- Job: the low crosswise member of a small delivery vehicle's welded frame, one at each end of the battery space. Sizes run from the vehicle's middle.
- Two lengthwise rails, 50 mm wide, are welded to its inner side, and two 50 mm square posts to its top, all centred 225 mm to each side.
- A body mount enters each end. It is 39 mm wide and 43 high and needs 2.5 mm of float to each side. A vertical M10 bolt holds it at 530 mm, through a steel core 43.8 mm tall.
- A wheel-arch liner is screwed to the outer side at 300 and 490 mm, into M5 rivet nuts for 7 mm holes.
- At the rear, 5 mm plates for the axle's pivots are welded to the posts' flanks and to this member's outer side.
- The shell's inside is about 580 mm from the middle.
- Loads: a knee on the sill, 800 N down at one bolt; at the front, also 13 kN outward from a 50 mm spine welded to the outer side's middle.
- Road water and salt. Ten a year.

The mounts settle the section. They need a space 44 mm wide, and their core must fit between top and bottom walls with little gap. Square tube of 50 × 50 × 3 gives 44 × 44 inside. The core then takes the bolt's pull, and the walls need no crush tube there. But stock tube can be 1 mm over or under 44 inside, so that a 43.8 mm core may jam, or leave the walls to bend. In a tube 43 mm inside the mount itself would stick, and have only 2 mm of float to each side. Only tube that measures at least 44 mm inside, both ways and at both ends, is therefore used, and each core is shimmed to 0.2 mm less than the height at its bolt. The tube's inner weld bead must lie on the member's inner side: at the top or bottom it would stop the mount. It is ground off 50 mm deep at each end, so that the mount keeps its float.

At the rail's outer edge the knee bends it by 800 N × 280 mm = 224 N m, or 29 MPa with the 7.8 cm³ of stock tube, whose corners are round. The spine's pull between the rails, 400 mm apart, is worse: 13 kN × 400 / 4 = 1,300 N m, or 167 MPa. S355 carries that at under half its yield, and welds well.

It is sawn to 1,110 mm, which stops 25 mm short of the shell at each end. The 11 mm bolt holes go right through from top to bottom. The four 7 mm holes pierce only the outer wall. All are drilled in a jig before welding, and the frame is coated afterwards.

The model, in CadQuery:

```python
"""Lower cross member."""

import cadquery as cq

TUBE = 50
TUBE_WALL = 3
LOW_REACH = 555
RIVET_HOLE = 7
LINER_SCREWS = (300, 490)
SILL_BOLT = 530
SIDES = (1, -1)

length = 2 * LOW_REACH
size = TUBE
wall = TUBE_WALL

tube = (
    cq.Workplane("XY")
    .box(length, size, size)
    .edges("|X")
    .fillet(wall)
    .cut(cq.Workplane("XY").box(length, size - 2 * wall, size - 2 * wall))
)

nut_holes = (
    cq.Workplane("XZ", origin=(0, -size / 2, 0))
    .pushPoints([(s * x, 0) for s in SIDES for x in LINER_SCREWS])
    .circle(RIVET_HOLE / 2)
    .extrude(-wall)
)

sill_holes = (
    cq.Workplane("XY")
    .pushPoints([(s * SILL_BOLT, 0) for s in SIDES])
    .circle(11 / 2)
    .extrude(size / 2, both=True)
)

result = tube.cut(nut_holes).cut(sill_holes)
```
